A battery's circuit breaker, 82 wide and 27 high, pokes its nose through the front panel and clips on an upright piece of 35 mm rail, which this part has to carry from the panel's back. From a point on that face 0.5 below the breaker's underside, at the middle of its width (y back, z up), the rail's back is at y 60.5, with M4 screws at x 0, z 14.5 and 34.5, and the panel offers M3 screws at x −18.5 and 31.5, z −10. Other controls fill the space below z −18.5, a steel plate stands at y 69 with a flange from z 51 up, and a thumb pushes the toggle sideways with 25 N at y −16, z 14. We build 300 a year.

The panel's screws lie below the breaker and the rail lies behind it, so the bracket is a Z: a foot on the panel, a step back below the breaker, and an upright behind the rail. Two bends in 2.5 mm galvanised sheet make it, with no tooling for 300 a year.

It is 66 wide, 8 beyond each panel screw. A sideways push of 25 N, 76.5 in front of the rail's back, twists the upright with 1.9 N m. That gives about 14 MPa and moves the toggle about 0.1, so the breaker doesn't turn when it is switched.

The foot ends at z −17.5, 1 above the other controls, and the upright at z 44, under the flange. Pressed-in nuts sit in 4.2 holes for M3 and 5.4 for M4. The foot's holes end only 3 mm from the bend, so they are drilled after bending.

The part in OpenSCAD (millimetres):

```openscad
// Breaker bracket. A Z from the panel, under the breaker, to the rail's back. Origin: on the panel, under the breaker's middle.

$fn = 96;

PANEL = 2;
CLINCH_3 = 4.2;  // hole
CLINCH_4 = 5.4;
BREAKER_X = -51.5;
RAIL_Y = 55;
RAIL_H = 7.5;
RAIL_Z = 404.5;
RAIL_SCREWS = 20;
BRACKET_SCREWS = [[-70, 370], [-20, 370]];
BRACKET_T = 2.5;
BRACKET_X = [-78, -12];
BRACKET_Z = [362.5, 380, 424];  // heights of the foot's edge, step and top from the case's underside; the step is the part's z 0

foot = BRACKET_Z[0] - BRACKET_Z[1];
top = BRACKET_Z[2] - BRACKET_Z[1];
back = RAIL_Y + RAIL_H - PANEL;
eps = 0.01;

function arc(centre, r, from, to, steps = $fn / 4) =
    [for (i = [0:steps])
        let (a = from + (to - from) * i / steps)
        centre + r * [cos(a), sin(a)]];

// The section of a bent sheet t thick, with inside radius r at each corner.
module folded(t, r) {
    upper = [back - r, r];
    lower = [r + t, -r - t];
    polygon(concat(
        [[back, top]],
        arc(upper, r, 0, -90),
        arc(lower, r + t, 90, 180),
        [[0, foot], [t, foot]],
        arc(lower, r, 180, 90),
        arc(upper, r + t, -90, 0),
        [[back + t, top]]
    ));
}

module hole(x, z, d) {
    translate([x, -eps, z])
        rotate([-90, 0, 0])
            cylinder(d = d, h = back + BRACKET_T + 2 * eps);
}

difference() {
    translate([BRACKET_X[0] - BREAKER_X, 0, 0])
        rotate([90, 0, 90])
            linear_extrude(BRACKET_X[1] - BRACKET_X[0])
                folded(BRACKET_T, BRACKET_T);

    for (p = BRACKET_SCREWS)
        hole(p[0] - BREAKER_X, p[1] - BRACKET_Z[1], CLINCH_3);

    for (side = [-1, 1])
        hole(0, RAIL_Z - BRACKET_Z[1] + side * RAIL_SCREWS / 2, CLINCH_4);
}
```
